Where a gel cabinet stands on its light table, 500 a year, this part passes the cabinet's 142 N into a foam ring, 6 mm thick and 12 kPa at 30% squeeze, which must also dam 250 ml of spilt buffer. From mid-plan, at the level of the lower door rail's top, the side walls are at ±176.5 mm and the back panel 140 mm behind; the rail's lip reaches 152.6 mm ahead between side lips 314 mm apart, and door foam begins 151 mm ahead. Channels on the side walls occupy ±77.5 mm from 5.5 mm up, the back panel's flanges come down to 1.5 mm up in the rear corners, from 123.5 mm back, and the table's lid, 351.8 x 278 mm, lies 4 mm below.

The foam needs an even border to press on, and the gel needs the middle free. So the sill is a frame of 1.5 mm steel, 353 x 280 mm, with a 329 x 256 mm window. At 4 mm high the dam holds 329 x 256 x 4 = 337 ml. The 12 mm border puts 142 N on about 13,600 mm² of lid, or 10 kPa, close to what the foam needs.

Four side tabs and a rear flange, all 15 mm high, are spot welded to the shell. The tabs are centred 102 mm from the middle, between the channels and the back panel's flanges.

Between tabs the border is a free strip 165 mm long under 142/1,218 = 0.12 N/mm. That gives 0.12 x 165²/12 = 272 N mm, and 81 MPa on the 9 mm left beside a tab's relief.

In front, a tongue 313.4 mm wide lies on the rail's lip, is welded to it so that the foam can't lift the front border, and ends 0.5 mm short of the door's foam, which then meets only the lip.

The part in FreeCAD (millimetres):

```python
"""Sill."""

import FreeCAD as App
import Part
from FreeCAD import Vector

T = 1.5
GAP = 0.3
W = 356
D = 283
FRONT = -D / 2
OPENING_W = 314
SILL_W = 12
SILL_TONGUE = 9
SILL_TAB = (36, 15)
SILL_TAB_Y = 102
SILL_SIZE, SILL_WINDOW = ((W - 2 * (T + w), D - 2 * (T + w)) for w in (0, SILL_W))


def block(x, y, z):
    """A box between two x, two y and two z; a single number is a size about the middle."""
    spans = [s if isinstance(s, tuple) else (-s / 2, s / 2) for s in (x, y, z)]
    return Part.makeBox(*[b - a for a, b in spans], Vector(*[a for a, b in spans]))


def folded(corners, width, normal, t=T):
    """A strip of sheet that is bent at each corner; its metal lies to the left of them."""
    face = [Vector(*c) for c in corners]
    lefts = [normal.cross(b - a).normalize() for a, b in zip(face, face[1:])]
    back = [p + (m + n) * (t / (1 + m.dot(n))) for p, m, n in zip(face, lefts[:1] + lefts, lefts + lefts[-1:])]
    profile = Part.Face(Part.makePolygon(face + back[::-1] + face[:1]))
    strip = profile.translated(normal * (-width / 2)).extrude(normal * width)
    for points, radius in ((face, 2 * t), (back, t)):
        bends = [e for e in strip.Edges if any((e.CenterOfMass - p).Length < 1e-4 for p in points[1:-1])]
        strip = strip.makeFillet(radius, bends)
    return strip


def channel(span, height):
    return [(-span / 2, 0, height), (-span / 2, 0, 0), (span / 2, 0, 0), (span / 2, 0, height)]


def flat(size, t, radius):
    """A rounded rectangle of sheet."""
    sheet = block(*size, (0, t))
    return sheet.makeFillet(radius, [e for e in sheet.Edges if e.BoundBox.ZLength > t / 2])


(length, width), (tab, height) = SILL_SIZE, SILL_TAB

# squares the shell and carries it on the base
sill = flat(SILL_SIZE, T, 2)
sill = sill.fuse(block(OPENING_W - 2 * GAP, (FRONT - SILL_TONGUE, 0), (0, T)))  # lies on the lower rail
for y in (-SILL_TAB_Y, SILL_TAB_Y):
    for x in (-length / 2, length / 2):
        sill = sill.cut(block(4 * T, tab + 2 * T, (0, T)).translated(Vector(x, y, 0)))
    sill = sill.fuse(folded(channel(length, height), tab, Vector(0, -1, 0)).translated(Vector(0, y, 0)))
sill = sill.cut(block(OPENING_W + 2 * T, (width / 2 - 2 * T, D), (0, T)))
sill = sill.fuse(folded([(0, 0, 0), (0, width / 2, 0), (0, width / 2, height)], OPENING_W, Vector(1, 0, 0)))
sill = sill.removeSplitter().cut(flat(SILL_WINDOW, T, 2))

result = sill.removeSplitter()
Part.show(result)
```
